A magnet foot is freed from steel plate by a hand lever with a cheek on each side. Each cheek needs a heel that presses on the plate and pries the foot up. Design the heel.

- Datum: the lever's pivot, 15 mm above the plate. The heel's centre is 11 mm behind it and 7.5 mm below it with the lever at rest.
- The cheek is 3 mm mild steel with a 5.2 mm hole at that centre. Its edge is rounded to 5.5 mm radius about the hole. Its inner face runs 1 mm from the foot's flank, so nothing, weld included, may stand out that far on that side.
- At rest the heel must clear the plate. The lever turns 65 degrees and should lift the pivot by at least 4 mm.
- Worst load: 1.0 kN per heel, square to its axis, at first contact.
- Scale and damp; the lever is zinc-plated when complete.
- 800 a year.

The heel's radius has a narrow window. Below 5.5 mm the cheek would touch the plate first; at 7.5 mm the heel would drag at rest. I take 6.5 mm, which leaves 1 mm both ways. The centre swings on a 13.3 mm radius, so the greatest lift is 13.3 + 6.5 − 15 = 4.8 mm.

It is turned from S235 bar, which welds readily to the cheek and is plated with it. A 5 mm shank, as long as the cheek is thick, locates it in the hole. The head is 7 mm long with a 3 mm radius on its outer rim, so no sharp edge digs into the plate. That leaves 4 mm of straight contact, centred 2 mm from the cheek. If the shank took everything, bending would be 1,000 × 2/12.3 = 163 MPa, below the 235 MPa yield. The outer end has a 5 mm recess, 2.5 mm deep.

The part in FreeCAD (millimetres):

```python
"""Heel stud. Comes down on the plate after 5 degrees of the lever, and has lifted the pivot about 4.6 mm at the stop.

The origin is not the pivot: it lies on the stud's axis, at the cheek's outer face, and z points outward through the head.
"""

import math
import FreeCAD as App
import Part
from FreeCAD import Vector

LEVER_T = 3.04
HEEL_D = 13
HEEL_H = 7
HEEL_SHANK = 5
HEEL_RECESS = (5, 2.5)
DOWN = Vector(0, 0, -1)
POINT = 1 / math.tan(math.radians(59))  # height of a drill's point, in radii


def rims(part, d, z):
    """The round edges (diameter, z) about the axis."""
    found = [e for e in part.Edges if isinstance(e.Curve, Part.Circle)]
    return [e for e in found if abs(2 * e.Curve.Radius - d) < 1e-3 and abs(e.Curve.Center.z - z) < 1e-3]


def drilled(at, along, d, depth):
    """What a drill takes away."""
    hole = Part.makeCylinder(d / 2, depth, at, along)
    point = Part.makeCone(d / 2, 0, POINT * d / 2, at + along * depth, along)
    return hole.fuse(point)


shank = Part.makeCylinder(HEEL_SHANK / 2, LEVER_T, Vector(0, 0, -LEVER_T))
head = Part.makeCylinder(HEEL_D / 2, HEEL_H)
stud = shank.fuse(head).removeSplitter()
stud = stud.makeFillet(3, rims(stud, HEEL_D, HEEL_H))
stud = stud.makeChamfer(0.3, rims(stud, HEEL_SHANK, -LEVER_T))
stud = stud.cut(drilled(Vector(0, 0, HEEL_H), DOWN, *HEEL_RECESS))

result = stud
Part.show(result)
```
